Six identical columns hold a robot's upper deck above its bottom plate: 18,000 a year. The plate's top is 36.35 mm above the floor, the deck's underside 188 mm. Plate (6.35 mm) and deck (4.76 mm) both have 6.6 mm holes for M6 × 16 screws.

From the robot's centre the columns stand at (±52, ±228) and (±97.5, 0) mm. The outer four have a tyre's side at y = 212.5 and the shell's nearest edge at y = 239. The middle two also serve as end stops for a battery that reaches x = ±88. The deck carries the mast: a hard push at the head puts about 100 N m into it, fore and aft. Dry, indoors.

The load first. The four outer columns stand 104 mm apart fore and aft, so 100 N m pulls or pushes each with 100,000 / (2 × 104) = 480 N. One M6 screw in each end holds that easily.

At 18,000 a year the part should be nearly free of machining: 18 mm round 6061-T6 bar, sawn to 151.65 mm, then drilled and tapped at both ends. The end faces bear on about 220 mm² round the screw hole, and they keep plate and deck parallel.

The diameter also suits the neighbours. At y = 228 the column leaves 6.5 mm to the tyre and 2 mm to the shell. The middle pair comes within 0.5 mm of the battery, so no separate stops are needed. Threads are 16 mm deep; the screws use 9.7 mm at the plate and 11.2 mm at the deck. Both ends are alike, so it cannot be fitted upside down.

The model, in CadQuery:

```python
"""Post, drawn on its own axis: z = 0 is its lower end, which stands on the plate's top."""

import cadquery as cq

PLATE_Z = 30
PLATE_T = 6.35
DECK_Z = 188
PLATE_TOP = PLATE_Z + PLATE_T
POST_D = 18
PITCH = {3: 0.5, 4: 0.7, 5: 0.8, 6: 1, 8: 1.25}


def tapped(d, depth):
    """A blind thread, with its drilled hole three pitches deeper."""
    core, floor = (d - PITCH[d]) / 2, depth + 3 * PITCH[d]
    return (
        cq.Workplane("XZ")
        .polyline([(0, 0), (d / 2, 0), (d / 2, depth), (core, depth), (core, floor), (0, floor + 0.6 * core)])
        .close()
        .revolve(360, (0, 0, 0), (0, 1, 0))
    )


length = DECK_Z - PLATE_TOP
thread = tapped(6, 16)
post = (
    cq.Workplane("XY")
    .circle(POST_D / 2)
    .extrude(length)
    .cut(thread)
    .cut(thread.mirror("XY").translate((0, 0, length)))
)

result = post
```
